On a robot's wrist, an angle motor drives a reduction gear from 98 mm away. This part joins the two and encloses the gear. Datum: the outer face of the gear's flange, on its axis.

- Gear flange: 106 mm across, with six 5.5 mm holes evenly spaced on a 48 mm radius, the first at 45° from x. Matching M5 threads lie in the arm behind it.
- Gear body: 84.94 mm in diameter, rising 66 mm from the datum.
- Input shaft: up to 20 mm in diameter, reaching 118 mm from the datum.
- Motor face at 98 mm: 32 mm pilot, with four through holes for M6 at (±24, ±24).
- The motor weighs 1.3 kg; its reaction torque is a few N m.
- The gear's flange must be clamped hard to the arm, since 229 N m pass there.
- Rain and knocks; 50 a year.

The motor loads this part very little. Its main work is to line up two axes and pass on the clamping force for the gear. I turn it from 6061, 106 mm in diameter like the flange and 98 mm long.

An 85 mm bore fits over the gear's body and centres the drum. It stops 12 mm short of the far end and leaves a wall for the motor. That wall has a 32 mm hole for the motor's pilot and the shaft, and four M6 threads.

Six long M5 screws run through the drum's wall and the gear's flange into the arm, so one set clamps both. The wall is 10.5 mm thick, which leaves over 2 mm of metal on each side of a 5.5 mm hole. At about 6.5 kN a screw, it is squeezed at 13 MPa. The holes are 98 mm deep, so they are drilled half from each end to keep them from wandering out of the wall.

CAD program (build123d, mm):

```python
"""Pitch drum."""

import math
from build123d import *

PITCH_DRUM_D = 106
PITCH_DRUM_L = 98
CLEAR = {3: 3.4, 4: 4.5, 5: 5.5, 6: 6.6, 8: 9, 10: 11, 12: 13.5}
LEAD_IN = 0.5
CUT = Mode.SUBTRACT
UNDER = (Align.CENTER, Align.CENTER, Align.MAX)
FLIP = Rot(180, 0, 0)


def up(z, points=((0, 0),)):
    return [Pos(x, y, z) for x, y in points]


def down(z, points=((0, 0),)):
    return [Pos(x, y, z) * FLIP for x, y in points]


def ring(r, count, start=0):
    return [polar(r, start + k * 360 / count) for k in range(count)]


def corners(a, b):
    return [(a, b), (-a, b), (-a, -b), (a, -b)]


MOTOR_BOLTS = corners(24, 24)
PITCH_BOLTS = ring(48, 6, 45)


def half_section(points):
    """The (r, z) outline of a turned piece, with a lead-in chamfer on each square outer corner."""
    points = [Vector(*p) for p in points]
    sense = math.copysign(1, sum(a.cross(b).Z for a, b in zip(points, points[1:] + points[:1])))
    outline = []
    for before, corner, after in zip(points[-1:] + points, points, points[1:] + points[:1]):
        a, b = corner - before, after - corner
        if corner.X > 0 and min(a.length, b.length) >= 3 * LEAD_IN and sense * a.normalized().cross(b.normalized()).Z > 0.99:
            outline += [corner - a.normalized() * LEAD_IN, corner + b.normalized() * LEAD_IN]
        else:
            outline.append(corner)
    with BuildSketch(Plane.XZ) as section:
        Polygon(*[(p.X, p.Y) for p in outline[:: int(sense)]], align=None)
    return section.sketch


def turn(*points):
    revolve(half_section(points), Axis.Z)


def drill(places, d, depth):
    with Locations(*places):
        Cylinder(d / 2, depth, align=UNDER, mode=CUT)


def clear(places, d, depth):
    drill(places, CLEAR[d], depth)


with BuildPart() as p:
    turn((42.5, 0), (PITCH_DRUM_D / 2, 0), (PITCH_DRUM_D / 2, PITCH_DRUM_L), (16, PITCH_DRUM_L), (16, PITCH_DRUM_L - 12), (42.5, PITCH_DRUM_L - 12))
    clear(down(0, PITCH_BOLTS), 5, PITCH_DRUM_L)
    drill(up(PITCH_DRUM_L, MOTOR_BOLTS), 6, 12)

result = p.part
```
